This tube surrounds a plastic glue cartridge under air pressure on a dispensing robot. z is measured up from its lower end.

- The cartridge is 47 mm outside and 215 to 220 mm long. It stands at z 9 on a seat, whose 47.6 mm spigot enters the tube and whose flange bears on the lower end.
- A lid lies on the cartridge's mouth, with a flange of 50.4 mm. It must press on the cartridge, never on the tube.
- Ring nuts with M52 × 1 threads close both ends. The lower one's thread covers z 1 to 16. The upper one's comes down to z 213 on a long cartridge and z 208 on a short one.
- Pressure is up to 7 bar, and the cartridge swells until the tube stops it.
- The upper nut is opened by hand at every change.
- 300 a year.

Length is settled by the shorter cartridge. Its mouth stands at z 224, so a tube of 223 mm still leaves it 1 mm proud and the lid always presses on plastic.

The nuts fix the outside at 52 mm. A 48 mm bore gives the cartridge 0.5 mm all round: it drops in easily, and swells only a little before the wall holds it. Drawn 6061 tube comes close to this, so it is only faced, threaded and anodised.

Under the thread the wall is 1.4 mm. At 7 bar the hoop stress there is 0.7 × 48 / 2.8 = 12 MPa. The lid's thrust, 1,110 N on a 45 mm bore, adds about 5 MPa along the tube. Both are small for this alloy.

Each thread is 20 mm long, more than either nut uses. Chamfers at the ends help the nuts to start, and let the seat and cartridge enter.

The part in build123d (millimetres):

```python
"""Holder tube."""

from build123d import *

LEAD_IN = 0.4  # chamfer at the mouth of a fit
LOW, HIGH = (Align.CENTER, Align.CENTER, Align.MIN), (Align.CENTER, Align.CENTER, Align.MAX)
RIGHT = (1, 0, 0)
BACK = (0, 1, 0)
DOWN = (0, 0, -1)
TUBE_D = 52
TUBE_BORE = 48
TUBE_L = 223


def facing(point, way, x=None):
    """A place at point, with its z along way."""
    return Location(Plane(point, x_dir=x or (BACK if abs(way[0]) == 1 else RIGHT), z_dir=way))


def bore(d, depth):
    Cylinder(d / 2, depth, align=HIGH, mode=Mode.SUBTRACT)


def fit_bore(d, depth):
    bore(d, depth)
    Cone(d / 2 - LEAD_IN, d / 2 + LEAD_IN, 2 * LEAD_IN, align=HIGH, mode=Mode.SUBTRACT)


def rod(d, low, high, mode=Mode.ADD):
    with Locations((0, 0, low)):
        Cylinder(d / 2, high - low, align=LOW, mode=mode)


with BuildPart() as tube:
    rod(TUBE_D, 0, TUBE_L)
    chamfer(tube.edges().filter_by(GeomType.CIRCLE), 0.7)
    with Locations(facing((0, 0, 0), DOWN), (0, 0, TUBE_L)):
        fit_bore(TUBE_BORE, TUBE_L)

result = tube.part
```
